In an electron gun for ultra-high vacuum, a 3 kW beam melts metal in a graphite liner. This part holds the liner and carries the heat away.

Positions count from the centre of the liner's mouth: x toward the filament, z up.

- Liner: 29.5 mm across at the mouth, 14.3 mm deep, sides tapering at 15°, foot bevelled by 1 mm; it stands on the pocket's floor.
- Water: 5 l/min at 20 °C and 4 bar, warming by 10 K at most. Two 6.35 mm pipes come from below at x 19, y ±18.
- Base plate: at z −40, with M4 screws at x ±23, y 0.
- Magnet pole plates: at y ±25, each with M5 screws at x −12 and 10, z −33.
- Anode sheet: on top, with M3 screws at x 24, y ±17.
- All these screws are vented, so that no air stays trapped under their tips. They reach 13.7 mm into the block from the base, 7.2 mm from the pole plates and 6.5 mm from the anode.
- Room in x: from the magnet at −30 to an insulator at 32.
- Two per system, ten a year; baked at 150 °C.

All 3 kW must pass from the liner into water without a leak into the vacuum. Oxygen-free copper conducts heat very well and can be brazed in a vacuum furnace. The block is milled to 60 × 50 × 40 mm, which fills the space between pole plates and base.

The pocket is a cone, 29.6 mm at the mouth and 14.3 mm deep. Water runs round three sides of its floor in 5 mm bores, 18 mm below the top, with about 3 mm of copper at the thinnest place. At 5 l/min it moves at 83,300 / 19.6 = 4,200 mm/s, fast enough to take up heat well, and warms by 3,000 / (0.083 × 4,186) = 8.6 K.

Straight drillings need no lid with a long seam: only three round mouths are left to plug and braze. Each pipe gets a socket of 6.4 mm, 8 mm deep, whose narrow gap draws in the braze.

The threads for base, poles and anode are blind and stay clear of the waterways.

The part in CadQuery (millimetres):

```python
"""Hearth. Its origin is the middle of the pocket's mouth. Water rises in one bore, runs round three sides of the pocket's floor and falls in the other."""

from math import radians, tan
import cadquery as cq

HEARTH_L, HEARTH_W, HEARTH_H, HEARTH_THREAD = 60, 50, 40, 16  # the tap goes three pitches past the screws' tips
POCKET_D, POCKET_H, POCKET_ANGLE = 29.6, 14.3, 15  # pocket for a 7 cc liner
HEARTH_SCREWS = ((-23, 0), (23, 0))
POLE_SCREWS = ((-12, -33), (10, -33))
ANODE_SCREWS = ((24, -17), (24, 17))
PIPE_HOLE = 6.4
WATER_Y = 18

WATERWAY_D, WATERWAY_Z, WATERWAY_XS = 5, -18, (-15, 19)  # the cross bore, and both risers
WATER_HOLES = [(WATERWAY_XS[1], -WATER_Y), (WATERWAY_XS[1], WATER_Y)]
PIPE_SOCKET = 8
POCKET_ROOT = 0.76


def pocket_d(z):
    return POCKET_D + 2 * z * tan(radians(POCKET_ANGLE))


top = cq.Workplane("XY")
bottom = cq.Workplane("XY", origin=(0, 0, -HEARTH_H))
end = cq.Workplane("YZ", origin=(HEARTH_L / 2, 0, 0))
back = cq.Workplane("XZ", origin=(0, HEARTH_W / 2, 0))
front = cq.Workplane("XZ", origin=(0, -HEARTH_W / 2, 0))

pocket = (
    cq.Workplane("XZ")
    .polyline([(0, 0), (POCKET_D / 2, 0), (pocket_d(-POCKET_H) / 2, -POCKET_H), (0, -POCKET_H)])
    .close()
    .revolve(360, (0, 0, 0), (0, 1, 0))
    .faces("<Z").edges().fillet(POCKET_ROOT)
)

hearth = (
    cq.Workplane("XY")
    .box(HEARTH_L, HEARTH_W, HEARTH_H)
    .translate((0, 0, -HEARTH_H / 2))
    .cut(pocket)
)

# waterways
hearth = (
    hearth
    .copyWorkplane(end)
    .pushPoints([(y, WATERWAY_Z) for _, y in WATER_HOLES])
    .circle(WATERWAY_D / 2)
    .cutBlind(-(HEARTH_L / 2 - WATERWAY_XS[0] + 4))
    .copyWorkplane(back)
    .pushPoints([(WATERWAY_XS[0], WATERWAY_Z)])
    .circle(WATERWAY_D / 2)
    .cutBlind(HEARTH_W / 2 + WATER_Y + 1)
    .copyWorkplane(bottom)
    .pushPoints(WATER_HOLES)
    .circle(WATERWAY_D / 2)
    .cutBlind(HEARTH_H + WATERWAY_Z + 1)
    .copyWorkplane(bottom)
    .pushPoints(WATER_HOLES)
    .circle(PIPE_HOLE / 2)
    .cutBlind(PIPE_SOCKET)
)

# screw holes
hearth = (
    hearth
    .copyWorkplane(bottom)
    .pushPoints(HEARTH_SCREWS)
    .circle(4 / 2)
    .cutBlind(HEARTH_THREAD)
    .copyWorkplane(top)
    .pushPoints(ANODE_SCREWS)
    .circle(3 / 2)
    .cutBlind(-9)
    .copyWorkplane(back)
    .pushPoints(POLE_SCREWS)
    .circle(5 / 2)
    .cutBlind(10)
    .copyWorkplane(front)
    .pushPoints(POLE_SCREWS)
    .circle(5 / 2)
    .cutBlind(-10)
)

result = hearth
```
